- Holds a coiled mains lead or air hose on the outside of a machine's steel wall. Two per machine, 240 a year.
- The wall is vertical, 5 mm thick, with one M5 thread for each hook. An M5 x 8 screw with a 10 mm washer, 1 mm thick, is used.
- Up to 2 kg hangs on each hook, and may hang at its very tip.
- Coils are up to 25 mm thick and are lifted on and off by hand several times a week, so edges must not cut a sheath.
- The wall is painted; the hook will rub against hose and hands.

A strip with a single bend does this job. The foot lies flat on the wall, and the limb rises at 45° and ends 34 mm out, so a 25 mm coil slides down against the wall and stays there.

I cut it from 3 mm stainless 304, 16 mm wide, bend it once and tumble it to take off the edges. Paint would soon wear through here.

With 20 N at the tip, the bend sees 20 x 32 = 640 N mm on a section modulus of 16 x 3² / 6 = 24 mm³. That is 27 MPa, far below yield. Hook and washer take 4 mm of the 8 mm screw and leave 4 mm in the wall's thread. The foot has a 6 mm hole for the screw. The limb has a second 6 mm hole, 11 mm from its tip.

The model, in CadQuery:

```python
"""Hook. The wall's face is z = 0, z points out of the wall and y up; the screw's axis runs through the origin."""

import math

import cadquery as cq

HOOK_W, HOOK_T, HOOK_BASE, HOOK_RISE, HOOK_HOLE = 16, 3, (-8, 13), 32, 6

low, knee = HOOK_BASE
tip = cq.Vector(0, knee + HOOK_RISE, HOOK_RISE)
slope = cq.Vector(0, 1, 1).normalized()
shift = HOOK_T * math.sqrt(0.5)
inside = knee - HOOK_T * math.tan(math.radians(22.5))

# The bent sheet; the inside radius is HOOK_T
hook = (
    cq.Workplane("YZ")
    .polyline(
        [
            (low, 0),
            (knee, 0),
            (tip.y, tip.z),
            (tip.y - shift, tip.z + shift),
            (inside, HOOK_T),
            (low, HOOK_T),
        ]
    )
    .close()
    .extrude(HOOK_W / 2, both=True)
)
hook = hook.edges("|X").edges(cq.selectors.NearestToPointSelector((0, knee, 0))).fillet(2 * HOOK_T)
hook = hook.edges("|X").edges(cq.selectors.NearestToPointSelector((0, inside, HOOK_T))).fillet(HOOK_T)

# One hole in the base, one near the tip
hook = (
    hook.copyWorkplane(cq.Workplane("XY", origin=(0, 0, HOOK_T)))
    .circle(HOOK_HOLE / 2)
    .cutBlind(-HOOK_T)
    .copyWorkplane(cq.Workplane(cq.Plane(tip - slope * 11, (1, 0, 0), (0, 1, -1))))
    .circle(HOOK_HOLE / 2)
    .cutBlind(-HOOK_T)
)

result = hook
```
